- Joins the right tail boom to tailplane, fins and rudder servo.
- Datum: centre of the boom's rear end; x aft, z up. The boom is 20 mm square.
- Tailplane ends 13 mm inboard. Its M3 screw crosses the boom at x = -32; a 3 mm elevator rod crosses at x = 38, both at z = 0.
- Upper fin sits at z = 16, lower fin at z = -16. Two upright 4 mm rods at x = 24 and 94 join them.
- Upper fin's tongue, 10 x 6 x 11 mm deep, at x = 34, screwed from outboard 6 mm down.
- Servo: body 30 x 10 mm, upright, ears seated at z = 7, shaft at x = 60, 7 mm behind the body's front end, body 21 mm below its ears. Ear screws at x = 49.5 and 86.5.
- Elevator servo's lead leaves inboard.
- Loads: 21 N vertical from the tailplane, 13 N sideways 95 mm up.
- Outdoors. One a year.

So many crossing holes and pockets in one small body would take many milling set-ups. Powder-printed PA12 makes them in one piece, light enough for the far end of the aeroplane.

The body is 26 mm wide and 32 mm high, and takes 52 mm of boom. The tailplane's screw passes through the boom, so its share of the 21 N goes straight into it. The rest comes through the elevator rod: even all of it there would bend the fitting by only 21 x 38 = 0.8 N m at the boom's end, under 1 MPa in its walls. The fin's side load twists the fitting by 13 x 95 = 1.2 N m, or about 60 N across the 20 mm boom, spread along that socket. The socket has 0.15 mm of room a side for glue, and a stop. Above and below the boom it is hollowed, leaving lands at the corners.

Elsewhere the walls come down to 1.6 mm, the floor under the fin's tongue to 1.3 mm and a narrow lip under the servo's window to 1 mm, with thicker bosses where the front fin rod and the elevator rod enter. The servo drops in from above onto its ears and is screwed into the nylon. A window opens beside it on the outboard side, and a 10 mm hole inboard passes the lead.

CAD program (CadQuery, mm):

```python
"""Right tail fitting: the left one mirrored, so that +y is outboard. x = 0 is its front, 52 mm ahead of the boom's rear end."""

import cadquery as cq

PLAY = 0.2
PILOT_SMALL = 1.6
CLEAR_M3 = 3.4
BOOM_Z = 338
BOOM = 20
BOOM_END = 1372
BOOM_PLAY = 0.3
FITTING_X, FITTING_END, FITTING_W, FITTING_H = 1320, 1473, 26, 32
FITTING_WALL = 1.6
TAIL_SPAR_X = 1340
ELEVATOR_X = 1410
ELEVATOR_ROD = 3
FIN_SPARS = [(1396, 160), (1466, 250)]  # x and length
FIN_SPAR_D = 4
FIN_TONGUE_X, FIN_TONGUE, FIN_SCREW_DROP = 1406, (10, 6, 11), 6
RUDDER_SERVO_X, RUDDER_SERVO_Z = 1432, 345
SLIM_LENGTH, SLIM_AXIS, SLIM_HOLES = 30, 7, [(-26.5, 0), (10.5, 0)]
Y = cq.Vector(0, 1, 0)
Z = cq.Vector(0, 0, 1)


def block(x0, x1, y0, y1, z0, z1):
    return (
        cq.Workplane("XY")
        .box(abs(x1 - x0), abs(y1 - y0), abs(z1 - z0))
        .translate(((x0 + x1) / 2, (y0 + y1) / 2, (z0 + z1) / 2))
    )


def rod(start, direction, diameter, length):
    return cq.Workplane(cq.Plane(origin=start, normal=direction)).circle(diameter / 2).extrude(length)


def make_left_tail_fitting():
    """Caps the boom, and carries the fins, the tailplane and the rudder servo; +y is inboard."""
    length, stop, room = FITTING_END - FITTING_X, BOOM_END - FITTING_X, (BOOM + BOOM_PLAY) / 2
    servo, seat = RUDDER_SERVO_X - FITTING_X, RUDDER_SERVO_Z - BOOM_Z
    case = (servo - SLIM_AXIS - 0.3, servo - SLIM_AXIS + SLIM_LENGTH + 0.3)
    tongue, top = FIN_TONGUE_X - FITTING_X, FITTING_H / 2
    inside_y, inside_z = FITTING_W / 2 - FITTING_WALL, top - FITTING_WALL

    fitting = (
        block(0, length, -FITTING_W / 2, FITTING_W / 2, -FITTING_H / 2, FITTING_H / 2)
        .edges("|Z and >X").fillet(9)
        .edges("|Y and <X").chamfer(3)
        .cut(block(0, stop, -room, room, -room, room))
        .cut(block(4, stop + 2, 2 - room, room - 2, -inside_z, inside_z))  # leaves the boom four lands and a stop
        .cut(block(stop + 2, case[0] - 9, -inside_y, inside_y, -inside_z, inside_z))
    )
    for s, end in ((1, length - 10), (-1, servo + 1)):
        fitting = (
            fitting
            .cut(block(case[0] - 9, end, s * 7, s * inside_y, -inside_z, inside_z))
            .union(rod((FIN_SPARS[0][0] - FITTING_X, 0, s * top), Z * -s, FIN_SPAR_D + 4, 4))
            .union(rod((ELEVATOR_X - FITTING_X, s * FITTING_W / 2, 0), Y * -s, ELEVATOR_ROD + 4, 4))
        )
    fitting = (
        fitting
        .cut(block(case[0] - 10, case[1], -7, 7, -inside_z, -6))  # the servo's lead
        .union(block(tongue - FIN_TONGUE[0] / 2 - 2, case[0] - 9,
                     -FITTING_W / 2, FIN_TONGUE[1] / 2 + 2,
                     top - FIN_TONGUE[2] - 1.5, top))
        .cut(block(tongue - FIN_TONGUE[0] / 2 - PLAY, tongue + FIN_TONGUE[0] / 2 + PLAY,
                   -FIN_TONGUE[1] / 2, FIN_TONGUE[1] / 2 + 2 * PLAY,
                   top - FIN_TONGUE[2] - PLAY, top))
        .cut(rod((tongue, 0, top - FIN_SCREW_DROP), Y * -1, CLEAR_M3, FITTING_W))
        .cut(block(*case, -5.3, 5.3, -inside_z, FITTING_H))
        .cut(block(case[0] - 6.5, case[1] + 6.5, -5.3, 5.3, seat, FITTING_H))
        .cut(block(servo + 3, case[1], -FITTING_W, 0, -5, FITTING_H))  # window beside the servo
    )
    for x, _ in SLIM_HOLES:
        fitting = fitting.cut(rod((servo - x, 0, seat), Z * -1, PILOT_SMALL + 0.1, 8))
    fitting = (
        fitting
        .cut(rod((TAIL_SPAR_X - FITTING_X, -FITTING_W, 0), Y, CLEAR_M3, 2 * FITTING_W))
        .cut(rod((ELEVATOR_X - FITTING_X, -FITTING_W, 0), Y, ELEVATOR_ROD + PLAY, 2 * FITTING_W))
        .cut(rod((stop + 11, 0, 0), Y, 10, FITTING_W))  # the elevator servo's lead
    )
    for x, _ in FIN_SPARS:
        fitting = fitting.cut(rod((x - FITTING_X, 0, -FITTING_H), Z, FIN_SPAR_D + PLAY, 2 * FITTING_H))
    return fitting


result = make_left_tail_fitting().mirror("XZ")
```
